A magnetic sensor reads the steering angle of a cart from a disc magnet, 6 mm across and 3 mm thick, on top of the steel steering column. We need the piece that carries the magnet. From the column's end face as datum, the sensor's underside is 8 mm up and the magnet's top must be 1.5 mm below it. The column has a central hole, 6.05 mm wide and 5 mm deep. From 5 to 8 mm up, a fixed steel bridge surrounds the axis with a 16 mm hole. The column turns 60° each way, slowly, with no load on this piece. One a year.

Steel right behind the magnet would shunt its field away from the sensor, so the holder has to be non-magnetic and keep some distance. It is turned from 6061 aluminium bar. The body stands 6.5 mm above the column, which puts its top 1.5 mm under the sensor. A pocket 6.05 mm wide and 3 mm deep takes the magnet flush and leaves 3.5 mm of aluminium between it and the steel. The bridge is steel too and draws off a little of the field, but the edge of its hole stays 5 mm from the magnet's side.

The body is 12 mm across and clears the bridge's 16 mm hole by 2 mm all round. Below it a 6 mm stem, 4.5 mm long, centres the holder in the column's hole without touching bottom. Both joints are glued. The magnet can then be turned to its zero before the glue sets, and there is no torque to resist.

The model, in CadQuery:

```python
"""Magnet holder. It keeps the sensor's magnet off the steel column, which would shunt its field."""

import cadquery as cq

CART_SPROCKET_T = 5
STEER_CHAIN_Z = 661.5
SENSOR_Z = 698
SENSOR_BRIDGE_T = 3
SENSOR_GAP = 1.5
COLUMN_THREAD = (20, 26)

STEER_NUT_Z = STEER_CHAIN_Z + CART_SPROCKET_T / 2
COLUMN_TOP, SENSOR_FACE = STEER_NUT_Z + 3 + COLUMN_THREAD[1], SENSOR_Z + SENSOR_BRIDGE_T

edge = 0.4
long = SENSOR_FACE - SENSOR_GAP - COLUMN_TOP

holder = (
    cq.Workplane("XY")
    .circle(12 / 2)
    .extrude(long)
    .edges("%CIRCLE")
    .chamfer(edge)
    .faces("<Z")
    .workplane()
    .circle(6 / 2)
    .extrude(4.5)
    .faces("<Z")
    .edges()
    .chamfer(edge)
    .faces(">Z")
    .workplane()
    .hole(6.05, 3)
)

result = holder
```
